A servo motor turns a robot's column through this pinion, which drives a wheel of 81 teeth (module 2.5, 20°) at a 3:1 reduction on fixed 135 mm centres. Measured from the motor's flange face, the wheel's teeth lie at 72 to 90 mm. The 35 mm shaft has a 45 mm shoulder at 7 mm, ends at 79 mm with an M8 thread, and carries a 10 × 8 × 50 key centred at 47.4 mm. A 75 × 95 × 10 lip seal sits in the housing at 7 to 17 mm and must run on the pinion; the motor goes in with the pinion already on it, through the fitted seal. Beyond the seal the housing leaves a greased room 84 mm across, whose floor is at 95 mm. Torque is 19 N·m lasting and 47 N·m peak, in both directions, at up to 3,140 rpm. We need 600 a year.

The 3:1 ratio gives 27 teeth. At 47 N·m the 67.5 mm pitch circle carries 1,390 N. Over the wheel's 18 mm face that is about 90 MPa at the tooth root but near 590 MPa of contact pressure, so the flanks must be hard: 16MnCr5, turned, broached, hobbed and case-hardened, with bore and seal land ground afterwards. The flanks stay as hardened, so each tooth is thinned by 0.1 mm to keep backlash on fixed centres.

The seal runs on a 75 mm land from 7 to 22 mm. The teeth measure 72.5 mm over their tips, so they pass through the seal ahead of the land. They run from 64 to 90 mm. Between the land's lead-in and the teeth the body drops to 56 mm, below the tooth roots, so the hob runs out without touching either.

A plain 0.5 mm chamfer on the land's leading edge could damage the seal: it would only come down to 74 mm, and a relaxed lip is a millimetre or more tighter than its 75 mm shaft. So the land has a smooth 20° lead-in, polished after grinding, from 75 mm across at 22 mm to 70.5 mm across at 28.2 mm; that still leaves the hob 35.8 mm to run out.

The 35 mm bore ends at 80 mm, 1 mm past the shaft, so an end screw clamps the pinion against the shoulder. A 46 mm counterbore sinks the screw's washer and most of its head; on the 90 mm end face they would hit the housing floor.

The part in FreeCAD (millimetres):

```python
"""Swing pinion."""

import math

import FreeCAD as App
import Part
from FreeCAD import Vector

LEAD_IN = 0.5  # chamfer on seats, spigots and shaft ends
KEY = {4: (4, 2.5, 1.8), 5: (5, 3, 2.3), 8: (7, 4, 3.3), 10: (8, 5, 3.3)}  # DIN 6885 by width: height, depth in shaft, depth in hub


def polar(radius, angle, centre=(0, 0)):
    return centre[0] + radius * math.cos(math.radians(angle)), centre[1] + radius * math.sin(math.radians(angle))


MOTOR_PILOT_LENGTH = 6
TUBE_SEAL = (75, 95, 10)
SWING_MODULE, SWING_TEETH = 2.5, (27, 81)
PRESSURE_ANGLE = 20
SPUR_BACKLASH = 0.04


def half_tooth(module, teeth, radius, backlash):
    """Half the angle, in radians, that an involute tooth takes up at this radius."""
    alpha = math.radians(PRESSURE_ANGLE)
    roll = math.acos(min(module * teeth / 2 * math.cos(alpha) / radius, 1))
    return (math.pi / 2 - backlash) / teeth + math.tan(alpha) - alpha - math.tan(roll) + roll


MOTOR_SHOULDER = MOTOR_PILOT_LENGTH + 1
LAND_END, LEAD_END, LEAD_D = 22, 28.2, 70.5  # the seal land's 20 degree lead-in, polished, which spreads the lip
RUN_OUT_D = 56  # run-out for the hob
TEETH_START, TOP = 64, 90
BORE, BORE_END = 35, 80
COUNTERBORE = 46
KEY_WIDTH = 10


def tooth_gaps(m, z, start, end):
    radii = [m * (z / 2 + h) for h in (-1.25, -0.1, 1.15)]
    flank = [polar(r, 180 / z - math.degrees(half_tooth(m, z, r, SPUR_BACKLASH))) for r in radii]
    left = [Vector(x, y, start) for x, y in flank]
    right = [Vector(x, -y, start) for x, y in flank]
    outline = Part.Wire([
        Part.Arc(*right).toShape(),
        Part.LineSegment(right[2], left[2]).toShape(),
        Part.Arc(*left[::-1]).toShape(),
        Part.LineSegment(left[0], right[0]).toShape(),
    ])
    gap = Part.Face(outline).extrude(Vector(0, 0, end - start))
    return [gap.rotated(Vector(0, 0, 0), Vector(0, 0, 1), (k + 0.5) * 360 / z) for k in range(z)]


teeth = SWING_TEETH[0]
seal_r = TUBE_SEAL[0] / 2
tip_r = SWING_MODULE * (teeth + 2) / 2
bore_r = BORE / 2
counterbore_r = COUNTERBORE / 2

# corners (radius, z)
outside = [
    (seal_r - LEAD_IN, MOTOR_SHOULDER),
    (seal_r, MOTOR_SHOULDER + LEAD_IN),
    (seal_r, LAND_END),
    (LEAD_D / 2, LEAD_END),
    (RUN_OUT_D / 2, LEAD_END),
    (RUN_OUT_D / 2, TEETH_START),
    (tip_r, TEETH_START),
    (tip_r, TOP - LEAD_IN),
    (tip_r - LEAD_IN, TOP),
]
inside = [
    (bore_r + LEAD_IN, MOTOR_SHOULDER),
    (bore_r, MOTOR_SHOULDER + LEAD_IN),
    (bore_r, BORE_END - LEAD_IN),
    (bore_r + LEAD_IN, BORE_END),
    (counterbore_r, BORE_END),
    (counterbore_r, TOP - LEAD_IN),
    (counterbore_r + LEAD_IN, TOP),
]
points = [Vector(r, 0, z) for r, z in outside + inside[::-1]]
profile = Part.Face(Part.makePolygon(points + points[:1]))
wheel = profile.revolve(Vector(0, 0, 0), Vector(0, 0, 1), 360)
# the seam lies in a tooth gap and in the keyway, so it splits no chamfer
wheel = wheel.rotated(Vector(0, 0, 0), Vector(0, 0, 1), 180 / teeth)

# a tooth and the keyway lie on +x
keyway = Part.makeBox(bore_r + KEY[KEY_WIDTH][2], KEY_WIDTH, TOP - MOTOR_SHOULDER, Vector(0, -KEY_WIDTH / 2, MOTOR_SHOULDER))
wheel = wheel.cut(keyway)
wheel = wheel.cut(tooth_gaps(SWING_MODULE, teeth, TEETH_START, TOP))

result = wheel.removeSplitter()
Part.show(result)
```
